An energy chain feeds the lifting head of a welding machine. Its standing run needs a backing along the left of the column, which itself travels at up to 500 mm/s. Make 120 a year.

Datum: the column's front face, its foot and its middle; x right, y back, z up.

- Column: 150 wide, 25 thick, 651 high. Its left edge has M4 threads at y 16, z 149, 239, 344 and 534.
- The chain is 56 wide, centred at x −115, and lies against the plane y 0. Its end bracket has two M4 screws at x −127 and −103, z 91, with nuts behind.
- Support the chain from there to at least z 570.
- Adhesive cable clips, 27 wide, go on the back at x −125.5, z 144, 244 and 344.
- Chain and cables weigh about 2 kg.
- The tray must be earthed through its screws.

The job is a long flat backing held by one edge, so I make an angle: 3 mm DC01, laser-cut and bent once along its length.

The broad leg runs from x −150 to the column's edge at −75. That gives the 56 mm chain 7 mm to spare outside, and leaves a flat back for the clips. Its front face lies level with the column's. The narrow leg turns back along the column's edge and is 25 mm deep, as deep as the column, with four 4.5 mm holes on the given threads.

It runs from z 74 to z 606. The bottom end leaves 17 mm below the chain's screws, and the top passes the 570 mm asked for.

Free corners are rounded to 4 mm so that they do not cut cables. The tray is powder coated, so toothed washers under the screws must bite through to earth it.

The model, in CadQuery:

```python
"""Z chain tray."""

import cadquery as cq

SIDES = (-1, 1)
CLEAR = {3: 3.4, 4: 4.5, 5: 5.5, 6: 6.6, 8: 9}
TABLE_Z = 780
THICK = 3
WING_Z = 77
SADDLE_T = 12
PLATE_T = 20
Y_BASE = TABLE_Z + WING_Z + SADDLE_T
COLUMN_W = 150
COLUMN_T = 25
COLUMN_Z = Y_BASE + WING_Z + PLATE_T
CHAIN_OFFSET = 115
CHAIN_HOLES = 24
CHAIN_TAIL = 27
Z_CHAIN_FIXED = 1084
Z_TRAY, Z_TRAY_SCREWS = (1040, 1572), (1115, 1205, 1310, 1500)

low, edge = Z_TRAY[0] - COLUMN_Z, -COLUMN_W / 2

# One fold, bent at an inner radius of one thickness, with its free corners rounded.
part = (
    cq.Workplane("XY", origin=(0, 0, low))
    .moveTo(-CHAIN_OFFSET - 35, 0)
    .lineTo(edge - 2 * THICK, 0)
    .tangentArcPoint((edge, 2 * THICK), relative=False)
    .lineTo(edge, COLUMN_T)
    .lineTo(edge - THICK, COLUMN_T)
    .lineTo(edge - THICK, 2 * THICK)
    .tangentArcPoint((edge - 2 * THICK, THICK), relative=False)
    .lineTo(-CHAIN_OFFSET - 35, THICK)
    .close()
    .extrude(Z_TRAY[1] - Z_TRAY[0])
    .edges("(|Y and <X) or (|X and >Y)")
    .fillet(4)
)

part = (
    part.copyWorkplane(cq.Workplane("YZ", origin=(edge, 0, 0)))
    .pushPoints([(16, z - COLUMN_Z) for z in Z_TRAY_SCREWS])
    .circle(CLEAR[4] / 2)
    .cutBlind(-THICK)
)

chain_z = Z_CHAIN_FIXED - CHAIN_TAIL - COLUMN_Z
part = (
    part.copyWorkplane(cq.Workplane("XZ"))
    .pushPoints([(-CHAIN_OFFSET + s * CHAIN_HOLES / 2, chain_z) for s in SIDES])
    .circle(CLEAR[4] / 2)
    .cutBlind(-THICK)
)

result = part
```
